- Houses the power connection on top of a servo motor and carries the socket for the customer's plug.
- Origin: centre of the footprint on the motor's flat top; y up, z rearward.
- Motor top: M4 threads at ±27.5 in x and z. A lead window, 30 x 12, is centred at z = 1.5, and an earth terminal sits at x = 10, z = 23. The housing is painted, but stays bare under the hood.
- Plug: M40 x 1.5 thread, nut 46 mm across, pushed on from the rear. The flat top runs on beneath it.
- Contact insert, from the rear: body 32 mm, collar 35 mm and 5 long with an O-ring, a 2.9 mm key at the bottom, and two latches that catch 3.4 mm in front of the collar.
- Four 3 mm leads each need a spare loop inside, so that they can be drawn out through the socket for crimping.
- IP65 in coolant spray; the hood must be earthed through its seat.
- Height at most 65 mm; 3,000 a year.

Thin walls, a hollow open below and a round socket to the rear suit zinc die casting with two slides. The socket is then bored and threaded, and the hood plated.

I set the socket's axis at y = 23.5, so the 46 mm nut clears the motor's top by 0.5. An arch of 21 mm radius, with a 2.5 mm wall, follows that axis and gives a height of 44.5. The hollow is 56 mm long, room for the lead loops in front of the insert.

The rear wall is 5 mm thick. The insert's collar seats 2 mm into it in a 35 mm bore, and the latches catch behind the remaining 3 mm. A way at the bottom takes the key.

The base is 66 square. Beneath it a recess 1.2 deep takes a gasket, while the rim lands metal on metal. That fixes the squeeze and earths the hood. The screws lie outside the recess.

The model, in CadQuery:

```python
"""Connector hood."""

import math
import cadquery as cq

HOOD_HALF = 33
HOOD_BASE = 8
HOOD_R = 21
HOOD_WALL = 2.5
HOOD_AXIS = 23.5
HOOD_END_WALL = 5
HOOD_SCREW_AT = 27.5
HOOD_SCREW_SEAT = 3.8
SOCKET_D, SOCKET_PITCH, SOCKET_L, SOCKET_BORE = 40, 1.5, 13, 35  # M40 x 1.5 socket, size 1.5
THREAD_DEPTH, THREAD_ROOT, RELIEF_W, RELIEF_D = 0.9, 0.25, 2.5, 37.7
INSERT_D = 32
INSERT_KEY = 2.9
GASKET_SET = 1.2
GASKET_RECESS = (48, 63.4)

TOP = cq.Plane(origin=(0, 0, 0), xDir=(1, 0, 0), normal=(0, 1, 0))


def half_section(*points):
    """Outline through (r, z) points about the axis of the socket."""
    return cq.Workplane("XZ", origin=(0, HOOD_AXIS, 0)).polyline(points).close()


def turn(*points):
    """Solid of revolution about the axis of the socket."""
    return half_section(*points).revolve(360, (0, 0), (0, 1))


def rounded(width, height, radius):
    return cq.Sketch().rect(width, height).vertices().fillet(radius)


def corners(at):
    return [(sx * at, sy * at) for sx in (1, -1) for sy in (1, -1)]


def arch(radius, foot):
    """Length of the hood: a half round on sides that spread by 1.2 degrees down to its foot."""
    spread = radius + (HOOD_AXIS - foot) * math.tan(math.radians(1.2))
    return (
        cq.Workplane("XY", origin=(0, 0, -HOOD_HALF))
        .moveTo(-radius, HOOD_AXIS)
        .lineTo(-spread, foot)
        .lineTo(spread, foot)
        .lineTo(radius, HOOD_AXIS)
        .threePointArc((0, HOOD_AXIS + radius), (-radius, HOOD_AXIS))
        .close()
        .extrude(2 * HOOD_HALF)
    )


def hood_room():
    """The hollow of the hood, open downward."""
    front, back = HOOD_END_WALL - HOOD_HALF, HOOD_HALF - HOOD_END_WALL
    ends = (
        cq.Workplane("YZ")
        .polyline([(0, front - 0.4), (45, front + 0.6), (45, back - 0.6), (0, back + 0.4)])
        .close()
        .extrude(HOOD_HALF, both=True)
    )
    return (
        arch(HOOD_R - HOOD_WALL, 0)
        .intersect(ends)
        .edges()
        .filter(lambda e: e.Center().y > 1 and abs(e.Center().z) > HOOD_HALF / 2)
        .fillet(0.6)
    )


def gasket_recess():
    return cq.Workplane(TOP).placeSketch(rounded(*GASKET_RECESS, 3)).extrude(GASKET_SET, taper=4)


SOCKET_END = HOOD_HALF + SOCKET_L
INSERT_SEAT = HOOD_HALF - 2
RELIEF_Z = HOOD_HALF + 1
THREAD_START, THREAD_TURNS = RELIEF_Z + RELIEF_W - 0.75, 7
tube, bore, seat, relief = SOCKET_D / 2, SOCKET_BORE / 2, INSERT_D / 2, RELIEF_D / 2


def hood_casting():
    casting = (
        cq.Workplane("XY", origin=(0, 0, -HOOD_HALF))
        .polyline([(-HOOD_HALF, 0), (HOOD_HALF, 0), (HOOD_HALF - 0.2, HOOD_BASE), (0.2 - HOOD_HALF, HOOD_BASE)])
        .close()
        .extrude(2 * HOOD_HALF)
        .edges("|Z and >Y")
        .fillet(0.6)
        .union(arch(HOOD_R, 1))
        .edges("|Z")
        .filter(lambda e: abs(e.Center().y - HOOD_BASE) < 0.01 and abs(e.Center().x) < HOOD_R + 1)
        .fillet(0.8)
    )
    socket = turn((0, HOOD_HALF), (tube + 0.55, HOOD_HALF), (tube + 0.3, SOCKET_END), (0, SOCKET_END))
    mouth = turn((0, INSERT_SEAT - 7), (seat - 0.5, INSERT_SEAT - 7), (seat - 0.3, INSERT_SEAT + 0.3),
                 (bore - 0.55, INSERT_SEAT + 0.3), (bore - 0.3, SOCKET_END), (0, SOCKET_END))
    keyway = (  # way for the insert's key
        cq.Workplane("XY", origin=(0, HOOD_AXIS + 0.15 - bore + 5 / 2, SOCKET_END))
        .placeSketch(rounded(INSERT_KEY + 0.8, 5, 0.7))
        .extrude(-SOCKET_L - HOOD_END_WALL - 1.5, taper=1)
    )
    casting = casting.union(socket).cut(mouth.union(keyway)).cut(hood_room()).cut(gasket_recess())

    panel = (  # sunk panel on the front
        cq.Workplane("XY", origin=(0, HOOD_BASE + 6, -HOOD_HALF))
        .placeSketch(rounded(35, 7.5, 0.8))
        .extrude(0.4, taper=15)
    )
    casting = casting.cut(panel)

    core = (  # cored from below
        cq.Workplane(TOP)
        .placeSketch(rounded(5, 2 * HOOD_SCREW_AT - 13, 2))
        .extrude(HOOD_BASE - 3, taper=3)
        .faces(">Y")
        .edges()
        .fillet(0.6)
    )
    for x in (HOOD_SCREW_AT + 0.5, -HOOD_SCREW_AT - 0.5):
        casting = casting.cut(core.translate((x, 0, 0)))

    hole = (
        cq.Workplane("XY")
        .polyline([(0, 0), (2.2, 0), (2.35, HOOD_SCREW_SEAT), (3.7, HOOD_SCREW_SEAT), (3.85, HOOD_BASE), (0, HOOD_BASE)])
        .close()
        .revolve(360, (0, 0), (0, 1))
    )
    for x, z in corners(HOOD_SCREW_AT):
        casting = casting.cut(hole.translate((x, 0, z)))
    return casting


turned = turn((relief, RELIEF_Z), (relief, RELIEF_Z + RELIEF_W), (tube, RELIEF_Z + RELIEF_W), (tube, SOCKET_END - 1),
              (tube - 1, SOCKET_END), (tube + 2, SOCKET_END), (tube + 2, RELIEF_Z))
bored = turn((0, INSERT_SEAT - 5), (seat, INSERT_SEAT - 5), (seat, INSERT_SEAT), (bore, INSERT_SEAT),
             (bore, SOCKET_END - 1.2), (bore + 0.5, SOCKET_END), (0, SOCKET_END))
root, flank = tube - THREAD_DEPTH, THREAD_ROOT / 2 + (THREAD_DEPTH + 0.1) * math.tan(math.pi / 6)
helix = cq.Wire.makeHelix(SOCKET_PITCH, SOCKET_PITCH, root, cq.Vector(0, HOOD_AXIS, 0))
groove = half_section(
    (root, -THREAD_ROOT / 2), (tube + 0.1, -flank), (tube + 0.1, flank), (root, THREAD_ROOT / 2)
).sweep(helix, isFrenet=True)

hood = hood_casting().cut(turned).cut(bored)
for k in range(THREAD_TURNS):
    hood = hood.cut(groove.translate((0, 0, THREAD_START + k * SOCKET_PITCH)))

result = hood
```
